Between an actuator's rod and the fork that grips the customer's lever, we need a piece that sets the length on site, by at least 100 mm.

The datum is the face of a collar on the rod. From it, an M18 x 1.5 stud sticks out 28 mm, and your part must tighten against that face. The fork has an M30 x 2 thread that opens into a 31 mm slot after 32 mm; its cross pin is 169 mm from its rear face. At the longest setting the pin is 454 mm from the datum. The lever's end reaches back 22 mm from the pin. A 10 mm nut locks the fork from behind. The load is 11.4 kN push or 7.6 kN pull at worst. 300 a year, used in dusty plants.

The fork's slot is wider than its thread, so the extension can screw on through it. That gives the adjustment without a telescoping part.

At the longest setting the end is flush with the start of the slot: 454 - 169 + 32 = 317 mm of length. The M30 x 2 thread covers 152 mm, which is the fork's 32, the nut's 10 and 110 of travel. With all 110 used, the end is still 27 mm from the pin and clears the lever's 22 mm.

It is turned from 30 mm C45 and zinc-plated. The rear hole is tapped 32 mm deep for a 28 mm stud, so the faces meet before the stud bottoms. Round that hole 452 mm² remains, and 11.4 kN gives 25 MPa.

A 27 mm undercut ends the long thread. A 6 mm hole on the plain part takes a hook spanner for tightening against the collar.

The model, in FreeCAD:

```python
"""Extension."""

import math

import FreeCAD as App
import Part
from FreeCAD import Vector

DRILL_POINT = 140  # included angle


def point_length(d):
    """Length of the cone that a drill leaves at the bottom of its hole."""
    return d / 2 / math.tan(math.radians(DRILL_POINT / 2))


def section(outside, bore):
    """Half the section of a round piece, to revolve about z."""
    points = [Vector(d / 2, 0, z) for d, z in outside + bore[::-1]]
    return Part.Face(Part.makePolygon(points + points[:1]))


EXTENSION_X = 461
CLEVIS_X = 746
ROD_THREAD = 18
ROD_PITCH = 1.5
EXTENSION_D, ADJUSTMENT = 30, 110  # the clevis screws along the extension, whose end then runs into its slot
CLEVIS_GAP_Z = 32
CLEVIS_NUT_L = 10
EXTENSION_L = CLEVIS_X + CLEVIS_GAP_Z - EXTENSION_X
TOMMY_D, TOMMY_DEPTH, TOMMY_Z = 6, 4, 50  # for a hook spanner, 50 from the rear face
CHAMFER = 1
THREAD_START = EXTENSION_L - CLEVIS_GAP_Z - CLEVIS_NUT_L - ADJUSTMENT
GROOVE_D, GROOVE_WIDTH = EXTENSION_D - 3, 4  # GROOVE_D is the floor's diameter

# Corners (d, z); threads are plain, at the major diameter
EXTENSION_OUTSIDE = [
    (EXTENSION_D - 2 * CHAMFER, 0),
    (EXTENSION_D, CHAMFER),
    (EXTENSION_D, THREAD_START - GROOVE_WIDTH),
    (GROOVE_D, THREAD_START - GROOVE_WIDTH),
    (GROOVE_D, THREAD_START),
    (EXTENSION_D, THREAD_START),
    (EXTENSION_D, EXTENSION_L - CHAMFER),
    (EXTENSION_D - 2 * CHAMFER, EXTENSION_L),
]
ROD_DRILL = ROD_THREAD - ROD_PITCH
EXTENSION_BORE = [
    (ROD_THREAD + 1, 0),
    (ROD_THREAD, 0.5),
    (ROD_THREAD, 32),
    (ROD_DRILL, 32),
    (ROD_DRILL, 37),
    (0, 37 + point_length(ROD_DRILL)),
    (0, EXTENSION_L),
]

extension = section(EXTENSION_OUTSIDE, EXTENSION_BORE).revolve(Vector(0, 0, 0), Vector(0, 0, 1), 360)

inward = Vector(-1, 0, 0)
tommy = Part.makeCylinder(TOMMY_D / 2, TOMMY_DEPTH + 1, Vector(EXTENSION_D / 2 + 1, 0, TOMMY_Z), inward)
tommy_point = Part.makeCone(TOMMY_D / 2, 0, point_length(TOMMY_D), Vector(EXTENSION_D / 2 - TOMMY_DEPTH, 0, TOMMY_Z), inward)

result = extension.cut(tommy.fuse(tommy_point))
Part.show(result)
```
